Design the moving piece of a one-way clutch, 200,000 a year, for the wheel of a cheap toy. It couples hub and wheel in one direction and lets the wheel stand still in the other.

- Hub: nylon, 3.6 mm square with corners of 0.4 mm, centred on the axle. It turns the piece and lets it slide across.
- Wheel: ABS, with a chamber 2.0 mm high round the hub. Its wall has three equal ramps. In each 120° the radius falls from 5.2 mm through 5.0 mm at the middle to 4.1 mm, then steps straight back out.
- Torque when coupled: 8 mN m at most. Speed: about 100 rpm either way.
- It must catch in any position of the wheel, whichever way gravity points.
- There is no room or money for a spring.

Without a spring, the shape alone has to make it catch. So the pawl has a tip at each end, 8.9 mm over both, and floats 0.55 mm either way on the hub. Wherever it lies, one tip stands at least 4.45 mm out, 0.35 mm past the ramps' low edge at 4.1 mm, and meets the next step.

In the free direction the ramps push it to and fro. With three ramps, a tip at a low edge faces the middle of a ramp: 4.1 + 5.0 = 9.1 mm, enough for 8.9. With an even number both tips would meet low edges together, 8.2 mm, and jam.

The catching faces lie almost on a line through the axle, so the load does not push the tip inward. The body between the tips stays 0.1 mm inside the 4.1 mm radius even when shifted. The slot is 4.7 × 3.76 mm.

It is a flat acetal moulding, 1.7 mm thick, which slides well on nylon and ABS. The gate is on a side that touches nothing.

The pawl also fits upside down, but then the backs of the tips meet the steps; they slope at 42° to the slide, push the tip inward and can let it slip. So that it shows which way up it goes, the face at z = 0 has a dimple 0.6 mm across and 0.2 mm deep, at x = 0, y = 2.4 mm. Seen from the dimple's side, the radius of the wheel's ramps must fall clockwise.

CAD program (CadQuery, mm):

```python
"""Pawl."""

import math

import cadquery as cq

RAMP_LOW = 4.1
PAWL_R, PAWL_T, PAWL_FLOAT = 4.45, 1.7, 0.55
DRIVER_W = 3.6
DRIVER_R = 0.4
MARK_D, MARK_DEPTH, MARK_Y = 0.6, 0.2, 2.4

# two arcs, each centred PAWL_FLOAT beyond the middle, between flat sides
arc_r = RAMP_LOW - 0.1
side_y = (DRIVER_W + 2.4) / 2
side_x = math.sqrt(arc_r**2 - side_y**2) - PAWL_FLOAT
body = (
    cq.Workplane("XY")
    .moveTo(side_x, -side_y)
    .threePointArc((arc_r - PAWL_FLOAT, 0), (side_x, side_y))
    .lineTo(-side_x, side_y)
    .threePointArc((PAWL_FLOAT - arc_r, 0), (-side_x, -side_y))
    .close()
    .extrude(PAWL_T)
)

tooth = (
    cq.Workplane("XY")
    .polyline([(3, 0.02), (PAWL_R, 0.02), (PAWL_R - 0.08, 0.5), (2.8, 1.9)])
    .close()
    .extrude(PAWL_T)
)

window = (
    cq.Workplane("XY")
    .rect(DRIVER_W + 2 * PAWL_FLOAT, DRIVER_W + 0.16)
    .extrude(PAWL_T)
    .edges("|Z")
    .fillet(DRIVER_R)
)

# dimple: seen from its side, the radius of the wheel's ramps falls clockwise
dimple = cq.Workplane("XY").center(0, MARK_Y).circle(MARK_D / 2).extrude(MARK_DEPTH)

result = (
    body.union(tooth)
    .union(tooth.rotate((0, 0, 0), (0, 0, 1), 180))
    .cut(window)
    .cut(dimple)
)
```
